- Job: carry the two insulator posts of a 12 kV fuse base on a switchgear frame, and earth their foot bolts.
- Datum: midway between the posts, on their seating plane; x along the base, z up.
- Posts: at x = ±90 mm, on 44 mm cushions. M10 bolts from below, with 20 mm washers, stand 10.6 mm deep and must clear the frame. A gauge bar lines up the posts before tightening.
- Frame: M8 bolts at x = ±40 mm, spacing up to 4 mm out. Installers can fit spacers.
- Earth: M8 bolt from the front at x = -106, z = -14.5 mm, with 16 mm washers; the nut behind has a 10.4 mm pilot.
- Label: 60 x 46 mm, centred on top.
- Load: 50 N in any direction at x = ±141, z = 136 mm.
- Room: 340 mm long, 85 mm deep, 50 mm high, nothing above the seats.
- Indoors, occasional condensation.
- 20,000 a year.

The posts need a flat seat with room for bolt heads beneath, and the earth bolt needs an upright face. One strip of DC01 steel, stamped and bent into a channel 242 x 56 x 25 mm, gives all three.

- **Top:** the flat is 48 mm wide, enough for the cushions and label. The 11 mm post holes leave play for the gauge bar.
- **Depth:** the foot bolts end about 12 mm above the frame. The flange's 21 mm flat takes the 16 mm earth washers, and a 10.5 mm hole in it centres the nut's pilot.
- **Slots:** 20 x 9 mm, so each frame bolt can shift 6 mm either way. They stop where the label begins. The top stands clear of the frame, so spacers must take the clamping force.
- **Thickness:** 2.5 mm. A sideways 50 N twists the channel with 50 x 136 = 6,800 N·mm. At a slot, with 90 mm of developed width left, that is 3 x 6,800 / (90 x 2.5²) = 36 MPa, low for this steel.

Powder coat keeps off rust. The earth point and the foot washers' seats stay bare for contact.

The model, in FreeCAD:

```python
"""Channel. Here z = 0 is the lower edge of its sides, 25 mm below the posts' seating plane."""

import FreeCAD as App
import Part
from FreeCAD import Vector

BASE_L, BASE_W, BASE_H, BASE_T, BASE_R, BASE_CORNER = 242, 56, 25, 2.5, 1.5, 1.5
SLOT_L, SLOT_W, SLOT_PITCH = 20, 9, 80  # for M8 bolts into the cubicle frame, over the installer's spacers
EARTH_X, EARTH_Z = -106, 10.5  # stud M8; the earth lug goes between its two washers
M10_HOLE = 11
POST_PITCH = 180
PILOT_HOLE = 10.5


def rounded_block(width, height, r):
    """A block along x on z = 0, with its two long top edges rounded."""
    block = Part.makeBox(BASE_L, width, height, Vector(-BASE_L / 2, -width / 2, 0))
    edges = [e for e in block.Edges
             if e.CenterOfMass.z > height - 0.01 and abs(e.CenterOfMass.y) > width / 2 - 0.01]
    return block.makeFillet(r, edges)


def slot(x):
    """A cutter along x for one slot in the top."""
    r = SLOT_W / 2
    c = SLOT_L / 2 - r
    z = BASE_H - BASE_T
    a, b = Vector(x - c, -r, z), Vector(x + c, -r, z)
    d, e = Vector(x + c, r, z), Vector(x - c, r, z)
    wire = Part.Wire([
        Part.LineSegment(a, b).toShape(),
        Part.Arc(b, Vector(x + c + r, 0, z), d).toShape(),
        Part.LineSegment(d, e).toShape(),
        Part.Arc(e, Vector(x - c - r, 0, z), a).toShape(),
    ])
    return Part.Face(wire).extrude(Vector(0, 0, BASE_T))


blank = rounded_block(BASE_W, BASE_H, BASE_R + BASE_T).cut(
    rounded_block(BASE_W - 2 * BASE_T, BASE_H - BASE_T, BASE_R))

# lower corners of the two sides
corners = [e for e in blank.Edges
           if e.CenterOfMass.z < 0.01 and abs(e.Length - BASE_T) < 0.01]
channel = blank.makeFillet(BASE_CORNER, corners)

cutters = []
for side in (-1, 1):
    cutters.append(slot(side * SLOT_PITCH / 2))
    cutters.append(Part.makeCylinder(M10_HOLE / 2, BASE_T,
                                     Vector(side * POST_PITCH / 2, 0, BASE_H - BASE_T)))
cutters.append(Part.makeCylinder(PILOT_HOLE / 2, BASE_W,
                                 Vector(EARTH_X, 0, EARTH_Z), Vector(0, -1, 0)))

result = channel.cut(cutters).removeSplitter()
Part.show(result)
```
